- Carries the power electronics inside a round, dry hull. It is fixed at one end to a cross wall and stays there when the hull tube is drawn off.
- Datum: the wall's face; x across, heights from the hull's axis.
- Wall: M3 threads at x = ±48, 12 mm above the axis.
- Two support ribs, 113 mm bore, stand 51 and 171 mm from the wall. The tray rests on them 9 mm below the axis; their screws are at x = ±44, 59 and 163 mm out.
- The end cap begins 176 mm out.
- Above: a 78 × 106 mm board centred 111 mm out, four M3 points on 69 × 97 mm.
- Below: four speed controllers at x = ±12 and ±35, M3 points 71 and 107 mm out. They shed heat through their flat backs.
- Leads pass between the two sides near the wall and along both edges.
- Load: a 10 N push on the free end while plugging.
- Two a year.

The controllers need a flat metal back to cool against, so the tray is 2 mm 5052-H32 sheet, which spreads heat and bends without cracking. One bend gives a 27 mm flange for the wall's two screws.

At 9 mm below the axis, a 113 mm bore is 2 × √(56.5² − 9²) = 111.6 mm wide. The tray takes 110 mm. It is 174 mm long and stops 2 mm before the cap.

A 26 × 16 mm slot near the wall passes the battery's leads, and a 9 × 42 mm slot along each edge the controllers' leads. Their corners are rounded to take edge strip. A 10 N push on the free end gives about 26 MPa at the first slot, well below yield.

Board and controllers are fixed to self-clinching standoffs and nuts, so nobody has to hold a nut inside. Their 4.2 mm holes are drilled after laser cutting, for a close fit.

The part in build123d (millimetres):

```python
"""Stern tray. The flange lies on the wall at y = 0, and y runs outward; z = 0 is the tray's underside, 9 mm below the hull's axis."""

from build123d import *

SIDES = (-1, 1)
CLEAR = {2.5: 2.9, 3: 3.4, 4: 4.5}  # clearance holes
STERN_TUBE_L = 170
BOW_TUBE_L = 250
SPIGOT_L = 20
RING_L = 60
WEB_T = 8
TUBE_L = {-1: STERN_TUBE_L, 1: BOW_TUBE_L}
TRAY_T = 2
TRAY_W = 110
TRAY_FLANGE = 27
TRAY_R = 2
CORNER_R = 6
TRAY_L = {way: RING_L / 2 + TUBE_L[way] - SPIGOT_L - 2 - WEB_T / 2 for way in SIDES}
TRAY_HOLE = {-1: (48, 21), 1: (45, 13)}  # across, and up the flange
TRAY_NECK_W = 100
RIB_T = 6
RIB_SCREW_X = 44
RIB_SCREW_Y = 8
RIB_FIRST = 51
RIB_YS = {way: ((RIB_FIRST, 1), (TRAY_L[way] - RIB_T / 2, -1)) for way in SIDES}
STANDOFF_D = 4.2
POWER_SIZE, POWER_Y, CONTROL_SIZE, CONTROL_Y, PCB_INSET = (78, 106), 111, (78, 66), 91, 4.5
COMPUTER_Y = 172
COMPUTER_HOLES = [(x, y) for x in (-24.5, 24.5) for y in (-39, 19)]
CAMERA_Y = 231
CAMERA_HOLE = 10
CAMERA_LEAD_HOLE = 8
BATTERY_W = 74
BATTERY_L = 138
BATTERY_Y = 144
BUFFER_D = 8
STRAP_HOLE = 46
STRAP_YS = (BATTERY_Y - 38, BATTERY_Y + 38)
DRIVER_HOLE = 18
DRIVER_XS, DRIVER_Y = (-35, -12, 12, 35), 89
TRAY_SLOTS = [(0, 35, 26, 16), (-46, 134, 9, 42), (46, 134, 9, 42)]  # ways for the battery's and the drivers' leads
TRAY_SLOT_R = 4


def half_section(points):
    """A (radius, z) outline, ready to revolve about z."""
    return Plane.XZ * Face(Wire.make_polygon([(r, z, 0) for r, z in points]))


def bores(d, depth, places, point=False):
    """Holes that go down from each place, with a drill's point if they are blind."""
    r = d / 2
    tool = Solid.revolve(half_section([(0, 0), (r, 0), (r, -depth), (0, -depth - point * 0.6 * r)]), 360, Axis.Z)
    return [(p if isinstance(p, Location) else Location(p)) * tool for p in places]


def stand(at, z, x=None):
    """The place whose origin is at, and whose z (and x) point that way."""
    return Location(Plane(origin=at, z_dir=z, x_dir=x))


def board_holes(size):
    return [(x * (size[0] / 2 - PCB_INSET), y * (size[1] / 2 - PCB_INSET)) for x in SIDES for y in SIDES]


RIB_HOLES = {way: [(x * RIB_SCREW_X, y + lugs * RIB_SCREW_Y) for y, lugs in RIB_YS[way] for x in SIDES] for way in SIDES}
POWER_POSTS = [(x, POWER_Y + y) for x, y in board_holes(POWER_SIZE)]
CONTROL_POSTS = [(x, CONTROL_Y + y) for x, y in board_holes(CONTROL_SIZE)]
COMPUTER_POSTS = [(x, COMPUTER_Y + y) for x, y in COMPUTER_HOLES]
DRIVER_HOLES = [(x, DRIVER_Y + y * DRIVER_HOLE) for x in DRIVER_XS for y in SIDES]
STRAP_HOLES = [(x * STRAP_HOLE, y) for y in STRAP_YS for x in SIDES]
BATTERY_STOPS = [(x * BATTERY_W / 3, BATTERY_Y + y * (BATTERY_L + BUFFER_D) / 2) for x in SIDES for y in SIDES]
CAMERA_HOLES = [(x * CAMERA_HOLE, CAMERA_Y) for x in SIDES]
TRAY_CUT_HOLES = {-1: {CLEAR[3]: RIB_HOLES[-1]}, 1: {CLEAR[3]: RIB_HOLES[1] + CAMERA_HOLES + BATTERY_STOPS, CAMERA_LEAD_HOLE: [(0, CAMERA_Y)]}}
TRAY_CLINCHED = {-1: POWER_POSTS + DRIVER_HOLES, 1: CONTROL_POSTS + COMPUTER_POSTS + STRAP_HOLES}
TRAY_SEATS = {way: [stand((x * TRAY_HOLE[way][0], TRAY_T, TRAY_HOLE[way][1]), (0, 1, 0)) for x in SIDES] for way in SIDES}
way = -1
slots = TRAY_SLOTS
channel = None

with BuildPart() as sheet:
    with BuildSketch(Plane.YZ) as side:
        Polygon((0, 0), (TRAY_L[way], 0), (TRAY_L[way], TRAY_T), (TRAY_T, TRAY_T), (TRAY_T, TRAY_FLANGE), (0, TRAY_FLANGE), align=None)
        fillet(side.vertices().sort_by_distance((0, 0))[0], TRAY_R + TRAY_T)
        fillet(side.vertices().sort_by_distance((TRAY_T, TRAY_T))[0], TRAY_R)
    extrude(amount=(TRAY_NECK_W if channel else TRAY_W) / 2, both=True)
    edges = sheet.edges()
    fillet(edges.filter_by(Axis.Y).group_by(Axis.Z)[-1] + edges.filter_by(Axis.Z).group_by(Axis.Y)[-1], CORNER_R)
    if channel:
        add(channel)
    for d, places in [*TRAY_CUT_HOLES[way].items(), (STANDOFF_D, TRAY_CLINCHED[way])]:
        add(bores(d, TRAY_T, [(x, y, TRAY_T) for x, y in places]), mode=Mode.SUBTRACT)
    add(bores(CLEAR[3], TRAY_T, TRAY_SEATS[way]), mode=Mode.SUBTRACT)
    for x, y, w, length in slots:
        with BuildSketch():
            with Locations((x, y)):
                RectangleRounded(w, length, TRAY_SLOT_R)
        extrude(amount=TRAY_T, mode=Mode.SUBTRACT)

result = sheet.part
```
